At the rear end of a hollow spindle, a bronze nut turned by a handwheel moves a draw rod that opens and closes a coil mandrel. This housing holds the nut on the spindle and also clamps the brake disc. Lengths run rearward from the disc hub's rear face.

- The disc's hub has a 90 mm bore and is 150 mm outside.
- The spindle carries an M85x2 thread from 3 to 22 mm, where it ends.
- A thrust bearing 78 mm across fills 22 to 38 mm. The nut's collar, also 78 mm, follows to 52 mm, and then its 65 mm stem.
- Opening the mandrel loads the bearing. Closing a jammed one pulls the collar rearward with up to 14 kN.
- The nut must turn freely. Bearing and draw thread need grease from an M6 nipple.
- The housing must not work loose as the spindle turns.
- The handwheel's hub begins at 65 mm, and a guard leaves a 118 mm opening.
- 120 a year.

Every working surface here is round about one axis, so the housing is turned from C45 hollow bar, 112 mm outside and 64 mm long. That leaves 3 mm to the guard all round and 1 mm to the handwheel.

From the front, it has 22 mm of M85x2 thread, a 4 mm relief and a 78.3 mm chamber. The relief lets the thread run out, so the front face can tighten fully against the disc's hub.

The chamber ends at 52.2 mm, which gives the nut's collar 0.2 mm of end play. Behind it an 11.8 mm end wall, bored 65.2 mm for the stem, holds the nut back. At 14 kN this wall shears at 14,000/(π x 78.3 x 11.8) = 5 MPa.

A cross hole for an M8 set screw reaches the spindle's thread and locks the housing. The M6 nipple's hole opens at the middle of the thrust bearing, and grease passes on to the draw thread.

Two 10 mm holes, opposite each other, take a hook spanner.

The part in build123d (millimetres):

```python
"""Nut housing. Screws onto the spindle, clamps the brake disc and shuts in the expansion nut. Grease passes the thrust bearing to the draw thread.

z runs rearward, and the disc hub's rear face is at z = 940.
"""

from math import acos, sin, tan
from build123d import *

NUT_HOUSING_Y = 940
SPINDLE_END = 962
NUT_COLLAR_Y = 992
THRUST_D = 78
NUT_D = 65
NUT_HOUSING_D = 112
HOUSING_LOCK_Y = 952
HOUSING_NIPPLE_Y = 970
HOUSING_THREAD = (85, 2, NUT_HOUSING_Y + 3, SPINDLE_END)
CUT = Mode.SUBTRACT
RIGHT = (1, 0, 0)
LEFT = (-1, 0, 0)
BACK = (0, 1, 0)
FRONT = (0, -1, 0)
UP = (0, 0, 1)
SIDES = (-1, 1)


def facing(way, x=0, y=0, z=0):
    """A place whose z axis points along way."""
    return Location(Plane((x, y, z), x_dir=BACK if way[0] else RIGHT, z_dir=way))


def contour(*corners, mode=Mode.ADD):
    """Sketches a closed outline; a corner's third value is its radius."""
    runs = []
    for before, here, after in zip(corners[-1:] + corners[:-1], corners, corners[1:] + corners[:1]):
        p = Vector(here[:2])
        if len(here) == 2:
            runs.append([p])
            continue
        a, b = (Vector(before[:2]) - p).normalized(), (Vector(after[:2]) - p).normalized()
        half, r = acos(a.dot(b)) / 2, here[2]
        runs.append([p + a * r / tan(half), p + (a + b).normalized() * (r / sin(half) - r), p + b * r / tan(half)])
    edges = []
    for run, following in zip(runs, runs[1:] + runs[:1]):
        if len(run) == 3:
            edges.append(Edge.make_three_point_arc(*run))
        if (run[-1] - following[0]).length > 1e-6:
            edges.append(Edge.make_line(run[-1], following[0]))
    add(Face(Wire(edges)), mode=mode)


def bosses(d, places, way, length, mode=Mode.ADD):
    with Locations(*[facing(way, *p) for p in places]):
        Cylinder(d / 2, length, align=(Align.CENTER, Align.CENTER, Align.MIN), mode=mode)


def drill(d, places, way, depth):
    bosses(d, places, way, depth, CUT)


def turned(*profile, mode=Mode.ADD):
    """Revolves a profile of (diameter, z) corners about z."""
    with BuildSketch(Plane.XZ, mode=Mode.PRIVATE) as section:
        contour(*[(c[0] / 2, *c[1:]) for c in profile])
    revolve(section.sketch, Axis.Z, mode=mode)


def stepped(start, *steps, bore=0, lead=1, mouth=0, root=0, mode=Mode.ADD):
    """A shaft along z from start; each step is a diameter and the z where it ends.

    lead: chamfer of ends and shoulders; mouth: that of the bore; root: radius under high shoulders. A step of less than 0.2 is a short cone.
    """
    def corner(d, z, neighbour, way):
        if lead and d - neighbour > 2 * lead:
            return [(d - 2 * lead, z), (d, z + way * lead)][::way]
        if 0 < d - neighbour < 0.2:
            return [(d, z + way)]
        return [(d, z, root) if root and neighbour - d > 8 * root else (d, z)]

    profile, z = [], start
    sizes = [0, *[d for d, _ in steps], 0]
    for before, (d, end), after in zip(sizes, steps, sizes[2:]):
        profile += corner(d, z, before, 1) + corner(d, end, after, -1)
        z = end
    turned(*profile, (bore + 2 * mouth, z), (bore, z - mouth), (bore, start + mouth), (bore + 2 * mouth, start), mode=mode)


HOUSING_RELIEF = (HOUSING_THREAD[0] + 0.5, SPINDLE_END, SPINDLE_END + 4)  # diameter, from, to

rim, (relief, start, end) = NUT_HOUSING_D / 2, HOUSING_RELIEF
with BuildPart() as housing:
    stepped(NUT_HOUSING_Y, (NUT_HOUSING_D, NUT_COLLAR_Y + 12), bore=NUT_D + 0.2, mouth=0.5)
    drill(HOUSING_THREAD[0], [(0, 0, NUT_HOUSING_Y)], UP, start - NUT_HOUSING_Y)
    drill(relief, [(0, 0, start)], UP, end - start)
    drill(THRUST_D + 0.3, [(0, 0, end)], UP, NUT_COLLAR_Y + 0.2 - end)
    for s, way in zip(SIDES, (RIGHT, LEFT)):
        drill(10, [(s * rim, 0, NUT_COLLAR_Y)], way, 8)  # for a hook spanner
    drill(8, [(0, rim, HOUSING_LOCK_Y)], FRONT, 20)
    drill(6, [(0, -rim, HOUSING_NIPPLE_Y)], BACK, 8)
    drill(4, [(0, -rim, HOUSING_NIPPLE_Y)], BACK, 20)

result = housing.part
```
